The forearm of a robot rolls by a reducer with a hollow input shaft, Ø25 outside and Ø20 inside, and this pulley drives that shaft from a 25-tooth motor pulley, 45.2 mm away, at a ratio of 1.6. With the shaft's end as zero, the last 17 mm of shaft are free for the pulley, and the motor's mounting plate stands only 0.7 mm beyond the end. The shaft has two flats for set screws, 90° apart, 0.5 mm deep and centred 12.5 mm from the end. The belt is HTD 3M, 6 mm wide, and runs in the last 6.5 mm; the motor pulley guides it on the motor's side. On assembly the pulley, already on its shaft, must pass a Ø44 hole; peak torque is 1.1 N m, and 1,500 are built yearly.

The ratio sets the teeth: 25 × 1.6 = 40. The pulley is turned from 7075 and its grooves are milled.

With 0.7 mm to the motor plate, nothing may stand beyond the shaft's end. The toothed part finishes flush there and has no rim on that side. Its only rim, Ø41 and 1 mm thick, is on the inner side, and with the motor pulley's rim it holds the belt from both sides. Ø41 also passes the Ø44 hole.

An end screw is impossible on a hollow shaft, and a keyseat would cut deep into its 2.5 mm wall. I use two M4 set screws, 90° apart, in a Ø35 hub behind the teeth, 12.5 mm from the end, where they meet the shaft's flats. The hub is 5 mm thick there, enough for the thread. At the flats' 12 mm radius the peak torque makes 1.1 / 0.012 = 92 N, which the two screws must hold.

The model, in CadQuery:

```python
"""Roll pulley."""

import math
import cadquery as cq

PITCH, TEETH = 3, 40
RADIUS = PITCH * TEETH / math.tau - 0.38  # At the tips, under the belt's cord.
WIDTH, DEPTH, TIP = 2, 1.3, 0.3  # HTD groove: diameter of its round, depth, radius of the tips
BELT_3M = (6, 6.5)  # width of the belt, and between the rims
BORE = 25
HUB = 35
LENGTH = 17
RIM_40 = 41
CHAMFER = 0.3
SET_SCREW = 4

floor = -BELT_3M[1]
profile = [
    (BORE / 2, -LENGTH),
    (HUB / 2, -LENGTH),
    (HUB / 2, floor - 1),
    (RIM_40 / 2, floor - 1),
    (RIM_40 / 2, floor),
    (RADIUS, floor),
    (RADIUS, 0),
    (BORE / 2, 0),
]
wheel = (
    cq.Workplane("XZ")
    .polyline(profile)
    .close()
    .revolve(360, (0, 0, 0), (0, 1, 0))
    .faces("<Z or >Z")
    .edges()
    .chamfer(CHAMFER)
    .edges("%CIRCLE")
    .edges(cq.selectors.RadiusNthSelector(-1))
    .chamfer(CHAMFER)
)

# set screws
for plane, reach in (("YZ", HUB / 2 + 1), ("XZ", -HUB / 2 - 1)):
    wheel = wheel.cut(
        cq.Workplane(plane, origin=(0, 0, -12.5)).circle(SET_SCREW / 2).extrude(reach)
    )

# Half of a groove on the x axis: its root, the point where its round meets the tip's, and the tip's top.
root, out, apart = RADIUS - DEPTH + WIDTH / 2, RADIUS - TIP + 0.03, WIDTH / 2 + TIP
x = (out**2 + root**2 - apart**2) / (2 * root)
centre, crest = cq.Vector(root, 0), cq.Vector(x, math.sqrt(out**2 - x**2))
waist = centre + (crest - centre) * (WIDTH / 2 / apart)
top = crest * ((out + TIP) / out)
middle = crest + ((waist - crest) + (top - crest)).normalized() * TIP

groove = (
    cq.Workplane("XY", origin=(0, 0, floor))
    .moveTo(waist.x, waist.y)
    .threePointArc((middle.x, middle.y), (top.x, top.y))
    .lineTo(RADIUS + 2, 0)
    .lineTo(top.x, -top.y)
    .threePointArc((middle.x, -middle.y), (waist.x, -waist.y))
    .threePointArc((root - WIDTH / 2, 0), (waist.x, waist.y))
    .close()
    .extrude(-floor)
)
grooves = (
    cq.Workplane("XY")
    .polarArray(0, 0, 360, TEETH)
    .eachpoint(lambda place: groove.val().moved(place))
)

result = wheel.cut(grooves)
```
